The round plastic cover of a motor's encoder needs a white field that can be printed later.

- The cover is 44 mm across at its open rim and 25 mm long, and tapers by 0.5° a side. Its closed end is rounded by 1.2 mm.
- A countersunk screw head, 3.8 mm across, lies in the side at 90°, 5 mm from the rim, and must stay free.
- A cable boss fills the side around 180°.
- The field must be at least 12 mm high and 38 mm long, and read from the side around 40°.
- It meets lint, a little oil and warm air, and stays on for the life of the motor.
- 20,000 a year.

A self-adhesive label die-cut from polyester film does this: PET stands oil and warmth, and 0.1 mm of it follows the curve easily.

It is 14 mm high and wraps 115° of the cover, from -20° to 95°. At a mean radius of 21.9 mm that is 44 mm of length, with its middle near 40°.

It begins 9 mm from the rim. The screw head ends at 6.9 mm, so the screw can be driven with the label in place. At the other end it stops at 23 mm, 0.8 mm before the cover's rounding, where a film would have to bend two ways and would lift.

Over 14 mm the taper changes the radius by only 0.12 mm, so a plain rectangle will lie flat enough.

The part in CadQuery (millimetres):

```python
"""Cover label, drawn in its curved state about the cover's axis.

z = 0 is the label's edge nearest the rim, 9 mm from it; the label starts at +x, which is -20 degrees on the cover.
"""

import math
import cadquery as cq

MOULD_DRAFT = 0.5
COVER_D = 44
LABEL_T = 0.1
COVER_LABEL_Z, COVER_LABEL_L, COVER_LABEL_ANGLES = 9, 14, (-20, 95)


def lean(depth, draft):
    return depth * math.tan(math.radians(draft))


COVER_LABEL_R = COVER_D / 2 - lean(COVER_LABEL_Z + COVER_LABEL_L / 2, MOULD_DRAFT) + 0.03

result = (
    cq.Workplane("XZ")
    .moveTo(COVER_LABEL_R, 0)
    .rect(LABEL_T, COVER_LABEL_L, centered=False)
    .revolve(COVER_LABEL_ANGLES[1] - COVER_LABEL_ANGLES[0], (0, 0, 0), (0, 1, 0))
)
```
